A flat solvent mixer of 316 steel works at 1,200 bar and needs a tube connection at its inlet and one at its outlet. The block is too thin to hold a full port, so each connection must stand on it as a separate piece.

The block offers a socket in a flat face: 4.05 mm in diameter, 3.1 mm deep, with a 1 mm passage in the middle of its floor. The block goes through a brazing furnace anyway, for its lid.

The other end takes a 10-32 coned steel fitting for 1/16 inch tube, tightened by wrench; the port for it is 11.7 mm deep. A plastic cover surrounds the piece with an opening 8.5 mm wide at its narrowest.

Water, alcohols and acetonitrile flow through. With two per pump, we need 4,000 a year.

The furnace run is already there, so I braze the union in and avoid another seal. It is 316 like the block, turned from bar.

A spigot 4 mm in diameter and 3 mm long enters the socket with 0.05 mm of play for the braze. Pressure on the spigot pushes with 12.6 × 120 = 1.5 kN. Over the 35 mm² of its side that is 43 MPa in shear, before the shoulder above it helps.

The body is a 7 mm hexagon, so a second wrench can take the torque of the fitting and spare the joint. Its corners measure 8.1 mm and pass the cover. The wall beside the thread is 1.1 mm at the flats; the fitting seals deeper, at the cone, so liquid does not press on it. The body is 12 mm long, just enough for the port, and a 1 mm hole leads on through the spigot.

CAD program (OpenSCAD, mm):

```openscad
// Mixer union.

$fn = 96;

PORT_DEPTH = 11.7;
CONE_L = 2.7;
UNION_L = 12;
UNION_FLATS = 7;
eps = 0.01;

// (diameter, z)
MIXER_UNION = [
    [3.6, -3], [4, -2.8], [4, 0], [UNION_FLATS, 0],
    [8.1, 0.3], [8.1, UNION_L - 0.3], [UNION_FLATS, UNION_L]
];

module hexagon(flats, z) {
    translate([0, 0, z[0]])
        linear_extrude(z[1] - z[0])
            circle(r = flats / 2 / cos(30), $fn = 6);
}

// Revolves a list of (diameter, z) about z.
module turned(profile) {
    rotate_extrude()
        polygon(concat(
            [[0, profile[0][1]]],
            [for (p = profile) [p[0] / 2, p[1]]],
            [[0, profile[len(profile) - 1][1]]]
        ));
}

// 10-32 port for 1/16 inch tube, going down from z = 0
module coned_port() {
    turned([
        [4.83, eps], [4.83, -5],
        [4.05, -5], [4.05, -6.2],
        [4.05 - 2 * CONE_L * tan(20), -6.2 - CONE_L],  // 40 degrees included
        [1.65, -6.2 - CONE_L], [1.65, -PORT_DEPTH]
    ]);
}

difference() {
    intersection() {
        turned(MIXER_UNION);
        hexagon(UNION_FLATS, [-3 - eps, UNION_L + eps]);
    }
    translate([0, 0, -3 - eps])
        cylinder(d = 1, h = 3.6 + eps);
    translate([0, 0, UNION_L])
        coned_port();
}
```
